On a telescopic robot mast, an outer aluminium sleeve is clamped to a painted steel inner tube. Between them is a gap of 1.5 mm. We need packing for that gap at both clamping points, so 600 pieces a year.

At each point three M4 button-head screws, 50 mm apart in a vertical line, pull the sleeve's 1.2 mm wall against the tube with about 1.5 kN each. They pass through a vertical slot in the tube, 4.5 mm wide. Behind the slot lies a metal bar, 12 mm wide, that holds the nuts. The sleeve's lower edge is 60 mm below the middle screw, and the packing shouldn't show there.

The sleeve is moved by hand once per site, with the screws slackened. The packing must not scratch the paint or fall into the mast while the sleeve is off.

Filling a fixed gap between two painted surfaces calls for sheet of that thickness, softer than the paint. A 1.5 mm ABS strip does it, routed from flat sheet with no mould. It shouldn't be laser-cut, as ABS melts at the edge and gives off hydrogen cyanide. It is glued to the sleeve, so it moves with it and can't drop.

It is 120 mm long, which covers all three screws with 10 mm beyond the outer ones and ends level with the sleeve's lower edge. At 14 mm wide it overlaps the nut bar by 1 mm on each side, so the tube's wall is squeezed between two full surfaces and isn't bent.

Over the slot only (14 - 4.5) x 120 = 1,140 mm² bears on the tube. Three screws at 1.5 kN press there with a mean of 4 MPa, but the load isn't spread evenly. The sleeve's 1.2 mm wall widens the pressure of a 7.6 mm screw head to a circle of only about 10 mm. Less the 4.5 mm slot that runs across it, that is 35 mm², and 43 MPa on the ABS. It yields at about 40 MPa, so under bare screw heads it will be crushed beside the slot. Each screw must get a steel washer under its head, 12 mm across and 1 mm thick. That widens the circle to about 12 mm, which is 60 mm² less the slot, and 25 MPa. The ABS will still creep and the screws will lose part of their pull. They must be tightened again a day after each setting, and checked later.

The three holes are 4.5 mm, and the corners are rounded by 2 mm.

The model, in CadQuery:

```python
"""Sleeve shim."""

import cadquery as cq

STRIP_W = 12
SHIM = 1.5
SHIM_L = 120
CLAMP_PITCH = 50
CLEAR = {3: 3.4, 4: 4.5, 5: 5.5, 6: 6.6, 8: 9}
CLAMP_SCREWS = [(0, k * CLAMP_PITCH) for k in (-1, 0, 1)]

shim = (
    cq.Workplane("XY")
    .rect(STRIP_W + 2, SHIM_L)
    .extrude(-SHIM)
    .edges("|Z")
    .fillet(2)
    .cut(cq.Workplane("XY").pushPoints(CLAMP_SCREWS).circle(CLEAR[4] / 2).extrude(-SHIM))
)

result = shim
```
